Background: a two-wheel trailer behind a test rover has no chassis. One piece must join axle, drawbar and bed. The datum is the middle of the axle on the drawbar's centre line, x forward, z up.

- Lower wishbones: M4 hinge bolts along x at y ±24, z -19; eyes from x -20 to 20.
- Upper wishbones: the same at y ±24, z 26; eyes from x -22 to 5.
- Shock tower: a plate whose rear face lies at x = 1.2, with screws at y ±9, z 40 and 49. The shocks stand in front of it.
- Drawbar: 16 mm round, from x = -15 forward, with a vertical M4 cross bolt at x = 36.
- Bed: underside at z = 110, with screws at x -22, y -80, 0 and 80. A post on the drawbar at x = 225 carries its front. Bed and stones weigh 2.3 kg.
- Knocks of 3 g from any side. Sand. Four a year.

Five neighbours meet here at odd heights, so one printed piece saves a stack of brackets and their alignment. PA12 powder needs no tool for four.

A solid core, 55 x 35 mm and 56 high, carries the hinge bars. Each wishbone eye sits between two of them with 0.3 mm of play at each end, and pockets in the rear bars hold the lock nuts. The drawbar goes 60 mm deep into a 16.3 mm bore, so it is held straight by the bore and kept in by the bolt.

The bed stands on a web behind the tower, out of the shocks' way. It is 14 mm thick, with a stem 30 mm wide that spreads to 180 mm under the screws. A window leaves struts at least 12 mm deep.

A 3 g knock is about 70 N, some 90 mm above the stem's foot: 6.3 N m. That makes 3 MPa from the side, and 6.4 MPa from front or back, if the stem takes it alone.

CAD program (CadQuery, mm):

```python
"""Trailer bulkhead."""

from math import sqrt
import cadquery as cq

PILOT = 2.3
HINGE_BORE, LEAD_IN = 4.2, 0.4
PIVOT_Y = 24
LOWER_Z = -19
UPPER_Z = 26
LOWER_EYE = 20
LOWER_LUGS = (-30, 27)
UPPER_EYE = (-22, 5)
UPPER_LUGS = (-30, 11)
SIDE_PLAY, NUT_TRAP = 0.3, 3
TOWER_X = 1.2
TOWER_SCREWS = [(y, z) for y in (-9, 9) for z in (40, 49)]
DRAWBAR_D = 16
DRAWBAR_ENDS = (-15, 372)
DRAWBAR_BOLT = 36
DRAWBAR_BORE, DRAWBAR_BOSS = DRAWBAR_D + 0.3, 14.5
BED_Z = 110
BED_SCREWS = [(-22, y) for y in (-80, 0, 80)]


def upright(half):
    """Corners of an outline that is symmetric about u = 0."""
    return half + [(-u, v) for u, v in reversed(half)]


def span(half):
    return -half, half


NUTS = {3: (5.5, 2.4, 4), 4: (7, 3.2, 5), 5: (8, 4.7, 6.2), 6: (10, 5.2, 7)}  # across flats, thread, height


def hinge_lugs(z, eye, lugs, r):
    """Two cross bars that carry a pair of wishbones; the rear one traps the nuts."""
    pivots = [(-PIVOT_Y, 0), (PIVOT_Y, 0)]
    rear = cq.Workplane("YZ", origin=(lugs[0], 0, z))
    front = cq.Workplane("YZ", origin=(eye[1] + SIDE_PLAY, 0, z))
    length = 2 * (PIVOT_Y + r)
    nut_corners = 2 * (NUTS[4][0] + 0.3) / sqrt(3)
    return (
        rear.slot2D(length, 2 * r).extrude(eye[0] - SIDE_PLAY - lugs[0])
        .union(front.slot2D(length, 2 * r).extrude(lugs[1] - eye[1] - SIDE_PLAY))
        .cut(rear.pushPoints(pivots).circle(HINGE_BORE / 2).extrude(lugs[1] - lugs[0]))
        .cut(rear.pushPoints(pivots).polygon(6, nut_corners).extrude(NUT_TRAP))
    )


def lower_lugs():
    return hinge_lugs(LOWER_Z, span(LOWER_EYE), LOWER_LUGS, 6.2)


def upper_lugs():
    tower = (
        cq.Workplane(origin=(TOWER_X - 5.5, 0, 40.5))
        .box(11, 30, 27)
        .edges("|X").fillet(3)
        .faces(">X").workplane(origin=(0, 0, 0))
        .pushPoints(TOWER_SCREWS).hole(PILOT)
    )
    return hinge_lugs(UPPER_Z, UPPER_EYE, UPPER_LUGS, 6.2).union(tower)


def bed_panel():
    plane = cq.Workplane("YZ", origin=(-29, 0, 0))
    window = (
        plane.polyline(upright([(8, 76), (48, BED_Z - 14)])).close()
        .extrude(14)
        .edges("|X").fillet(2)
    )
    return (
        plane.polyline(upright([(15, 30), (15, 66), (90, BED_Z - 12), (90, BED_Z)])).close()
        .extrude(14)
        .edges("|X").edges(">>Z[-2]").fillet(3)
        .edges("|X").edges(">>Z[1]").fillet(15)
        .cut(window)
    )


bulkhead = (
    cq.Workplane(origin=(-1.5, 0, 3))
    .box(55, 35, 56)
    .edges("|Y").fillet(4)
    .union(cq.Workplane("YZ").circle(13).extrude(DRAWBAR_BOLT + 9))
    .union(cq.Workplane(origin=(DRAWBAR_BOLT, 0, 0)).box(12, 12, 2 * DRAWBAR_BOSS))
    .union(lower_lugs())
    .union(upper_lugs())
    .union(bed_panel())
)

bulkhead = (
    bulkhead.faces(">X").workplane(origin=(0, 0, 0))
    .hole(DRAWBAR_BORE, DRAWBAR_BOLT + 9 - DRAWBAR_ENDS[0])
    .faces(">X").edges(cq.selectors.RadiusNthSelector(0)).chamfer(LEAD_IN)
)

drawbar_bolt = (
    cq.Workplane(origin=(DRAWBAR_BOLT, 0, -DRAWBAR_BOSS))
    .circle(HINGE_BORE / 2)
    .extrude(2 * DRAWBAR_BOSS)
)

result = (
    bulkhead.cut(drawbar_bolt)
    .faces(">Z").workplane(origin=(0, 0, 0))
    .pushPoints(BED_SCREWS).hole(PILOT, 11)
)
```
